- Turns air pressure into torque in a rotary actuator and carries it out at both ends.
- Datum: shaft axis and chamber middle, z = 0; driving end +Z.
- Chamber: 57 bore, end walls z ±21. Rubber about 2 mm thick is bonded round the vane later, and a rubber ring on each end of the hub.
- A fixed seal rubs on the hub, which must be 27 across.
- Bearings of 12 bore, 6 wide, inner faces at z ±25; total end float 0.1.
- At each end an O-ring 20 x 2.5 seals in a 24.6 bore, between z = 21.3 and 24.2.
- Driving end: 12 g6 to z = 74.5; key 4 x 4 x 20, 5 from the tip, in line with the vane.
- Other end: to z = −54.5, 10 square for 13.
- Loads: 1.0 MPa on the vane, 11.9 N m out, 245 N radial at mid-key, 196 N axial.
- 20,000 a year, in damp air.

A vane reaching nearly to a 57 bore would waste most of a turned bar, so at this volume hub, vane and shaft are one C45 forging. No joint then has to carry the torque.

The vane is 6 thick. Air bends it with 42 x 15 x 7.5 = 4,725 N mm, which over a 37.6 x 6 section is 21 MPa. Root fillets of R10.5 help the steel fill the die. The vane ends at radius 26.3 and z ±18.8, leaving 2.2 for rubber all round. The hub steps down to 24 at each end to seat the rubber rings.

Collars of 20.2 carry the O-rings. Shoulders at z ±24.95 give the 0.1 float, with an undercut beside each as run-out for the grinding wheel. The journals are ground to 11.98, and chrome brings them to 12 g6. The vane blocks a lathe, so the hub is milled, then polished for the seal.

The part in build123d (millimetres):

```python
"""Vane shaft."""

from math import radians, tan
from build123d import *

BOSS_Z = 35
LEAD_IN = 0.3
BORE_D = 57
BEARING_BORE = 12
BEARING_W = 6
BEARING_Z = 25
SHAFT_D = BEARING_BORE - 0.02  # 12 g6 once it is plated
SHORT_D = 11.9
LONG_TIP, SHORT_TIP = BOSS_Z + 39.5, BOSS_Z + 19.5
LONG_CHAMFER, SHORT_CHAMFER = 1, 0.4
SQUARE_AF, SQUARE_LENGTH = 10, 13
KEY_W, KEY_LENGTH, KEYWAY_DEPTH, KEY_FROM_TIP = 4, 20, 2.5, 5  # ISO 773 form A
KEYWAY_W = KEY_W - 0.03
KEY_Z = LONG_TIP - KEY_FROM_TIP - KEY_LENGTH / 2
JOURNAL_Z = BEARING_Z + BEARING_W + 1
UNDERCUT_D, UNDERCUT_W = 11.6, 1  # run-out for the grinding wheel
END_FLOAT = 0.1  # so that the body screws never load the bearings
SHOULDER_D, SHOULDER_Z = 15, BEARING_Z - END_FLOAT / 2
COLLAR_D, COLLAR_Z, COLLAR_CHAMFER = 20.2, 24.7, 0.5
HUB_D, HUB_Z = 27, 21.3  # the stopper seal's track, polished to Ra 0.2
REBATE_D = 24  # seat of the rubber rings
VANE_T, VANE_R, VANE_Z, VANE_ROOT_R, VANE_CHAMFER = 6, 26.3, 18.8, 10.5, 0.5
CENTRE_D, CENTRE_ANGLE = 2.5, 60  # centre hole in the long end
FROM_TOP = (Align.CENTER, Align.CENTER, Align.MAX)


def slope(degrees):
    return tan(radians(degrees))


def corner(sketch, x, y):
    """The sketch's vertex nearest to a point."""
    return sketch.vertices().sort_by_distance((x, y, 0))[0]


def vane_outline(stock=0):
    """Section of hub and vane; the vane runs on past its turned tip."""
    with BuildSketch() as outline:
        Circle(HUB_D / 2 + stock)
        Rectangle(BORE_D / 2 + stock, VANE_T + 2 * stock, align=(Align.MIN, Align.CENTER))
        fillet([corner(outline, HUB_D / 2, side * VANE_T / 2) for side in (1, -1)], VANE_ROOT_R - stock)
    return outline.sketch


def shaft_steps():
    """(radius, z) from the vane's tip to the bearing journal, the same toward both ends."""
    collar = COLLAR_D / 2
    return [(VANE_R, VANE_Z - VANE_CHAMFER), (VANE_R - VANE_CHAMFER, VANE_Z), (REBATE_D / 2, VANE_Z), (REBATE_D / 2, HUB_Z),
            (collar, HUB_Z), (collar, COLLAR_Z - COLLAR_CHAMFER), (collar - COLLAR_CHAMFER, COLLAR_Z), (SHOULDER_D / 2, COLLAR_Z),
            (SHOULDER_D / 2, SHOULDER_Z), (UNDERCUT_D / 2, SHOULDER_Z), (UNDERCUT_D / 2, SHOULDER_Z + UNDERCUT_W), (SHAFT_D / 2, SHOULDER_Z + UNDERCUT_W)]


def plain_shaft():
    """Shaft, hub and vane before flats and keyway."""
    long_end = [(SHAFT_D / 2, LONG_TIP - LONG_CHAMFER), (SHAFT_D / 2 - LONG_CHAMFER, LONG_TIP), (0, LONG_TIP)]
    short_end = [(SHAFT_D / 2, JOURNAL_Z), (SHORT_D / 2, JOURNAL_Z + LEAD_IN), (SHORT_D / 2, SHORT_TIP - SHORT_CHAMFER),
                 (SHORT_D / 2 - SHORT_CHAMFER, SHORT_TIP), (0, SHORT_TIP)]
    with BuildPart() as shaft:
        with BuildSketch(Plane.XZ):
            Polygon(*[(r, -z) for r, z in reversed(shaft_steps() + short_end)], *shaft_steps(), *long_end, align=None)
        revolve(axis=Axis.Z)
        extrude(vane_outline(), LONG_TIP, both=True, mode=Mode.INTERSECT)
    return shaft.part


with BuildPart() as shaft:
    add(plain_shaft())
    with BuildSketch(Plane.XY.offset(-SHORT_TIP)):
        Circle(SHORT_D)
        Rectangle(SQUARE_AF, SQUARE_AF, mode=Mode.SUBTRACT)
    extrude(amount=SQUARE_LENGTH, mode=Mode.SUBTRACT)
    with BuildSketch(Plane.YZ.offset(BEARING_BORE / 2 - KEYWAY_DEPTH)), Locations((0, KEY_Z)):
        SlotOverall(KEY_LENGTH, KEYWAY_W, rotation=90)
    extrude(amount=KEY_W, mode=Mode.SUBTRACT)
    with Locations((0, 0, LONG_TIP)):
        Cone(0, CENTRE_D / 2, CENTRE_D / 2 / slope(CENTRE_ANGLE / 2), align=FROM_TOP, mode=Mode.SUBTRACT)

result = shaft.part
```
